This hub carries two folding blades under a drone's motor. Datum: the motor's flat end face, z counted downward, mm.
- Motor: an 11.94 pilot, 3 long; four M4 screws on a 24 circle at 45°.
- Blades: tip 344 from the pivot, for a 762 propeller. Root 8 thick with a 14.1 bore, round at 19 radius, flanks opening 4.4° each side. They swing freely and must stop 90° either way from open.
- On each pivot: a 28 × 2.5 PTFE washer above the root, a 1 mm shim below, and 0.3 of play, which a wave washer under the shim takes up, 0.9 high as fitted.
- Keeper plate below: two recesses for the wave washers, 23 across and 0.6 deep, and in each a 14.05 socket 1.5 deep, its floor 2.1 below the keeper's upper face, with an M5 screw; the four M4 screws pass through it too.
- Pull: 3.2 kN per blade at 5,300 rpm. Thrust 226 N, torque 8.3 N·m.
- 1,200 a year.

The blades' pull is over ten times the thrust, so it decides the shape. A 762 mm propeller with 344 mm blades puts the pivots 37 mm from the axis.

Each pivot is a 14 mm post in one piece with a 5 mm bar, milled from 7075-T6. Held by the bar alone, the pull acts 9 mm from the bar's middle: 29 N·m on a section about 29 × 5 mm, some 240 MPa at full speed. The posts therefore run on to 18.9 mm, into the keeper's sockets, and the keeper takes more than half the pull.

The centre block is 16.8 mm high: bar 5, washer 2.5, root 8, shim 1 and play 0.3. The keeper bolts down on it without pinching a blade. The block measures 34 × 32 mm with 4 mm corners. It clears an open root by 1 mm, and its corners meet the root's flank at 90°.

A 12 mm bore takes the motor's pilot.

CAD program (OpenSCAD, mm):

```openscad
// Propeller hub. z = 0 is the motor's end face; z points up here, so the hub lies at negative z.

$fn = 96;
eps = 0.01;

CLEAR_M4 = 4.5;
LEAD_IN = 0.5;
BUSH_CHAMFER = 0.3;
BEARING_BORE = 12;
PIVOT_R = 37;
PIVOT_D = 14;
PIVOT_HOLE_D = 5;
PROP_SCREW_R = 12;
BAR_T = 5;
BAR_END_R = 14;
BLOCK_L = 34;
BLOCK_W = 32;
BLOCK_R = 4;
KEEPER_SOCKET = 1.5;
THRUST_WASHER_T = 2.5;
SHIM_T = 1;
ROCK = 0.3;
WAVE_H = 0.9;
ROOT_T = 8;
PROP_HUB_H = BAR_T + THRUST_WASHER_T + ROOT_T + SHIM_T + ROCK;
KEEPER_RECESS = WAVE_H - ROCK;
PIVOT_H = PROP_HUB_H + KEEPER_RECESS + KEEPER_SOCKET;

module circle_of(radius, count, start = 0) {
    for (k = [0 : count - 1])
        rotate(start + 360 * k / count)
            translate([radius, 0])
                children();
}

// A flat-bottomed bore from z = 0 down, with its lead-in.
module bore(d, depth) {
    rotate_extrude()
        polygon([
            [0, eps],
            [d / 2 + LEAD_IN + eps, eps],
            [d / 2, -LEAD_IN],
            [d / 2, -depth],
            [0, -depth]
        ]);
}

// The outline that hub and keeper share: round ends on flanks that run out from the centre block.
module hub_bar() {
    hull() {
        square([BLOCK_L, BLOCK_W], center = true);
        circle_of(PIVOT_R, 2) circle(BAR_END_R);
    }
}

module block() {
    offset(r = BLOCK_R)
        square([BLOCK_L - 2 * BLOCK_R, BLOCK_W - 2 * BLOCK_R], center = true);
}

module pivot() {
    rotate_extrude()
        polygon([
            [0, 0],
            [PIVOT_D / 2, 0],
            [PIVOT_D / 2, -PIVOT_H + BUSH_CHAMFER],
            [PIVOT_D / 2 - BUSH_CHAMFER, -PIVOT_H],
            [0, -PIVOT_H]
        ]);
}

module hole(d) {
    translate([0, 0, -PIVOT_H - eps])
        cylinder(d = d, h = PIVOT_H + 2 * eps);
}

difference() {
    union() {
        translate([0, 0, -BAR_T]) linear_extrude(BAR_T) hub_bar();
        translate([0, 0, -PROP_HUB_H]) linear_extrude(PROP_HUB_H) block();
        circle_of(PIVOT_R, 2) pivot();
    }
    bore(BEARING_BORE, PROP_HUB_H + eps);
    circle_of(PROP_SCREW_R, 4, 45) hole(CLEAR_M4);
    circle_of(PIVOT_R, 2) hole(PIVOT_HOLE_D);
}
```
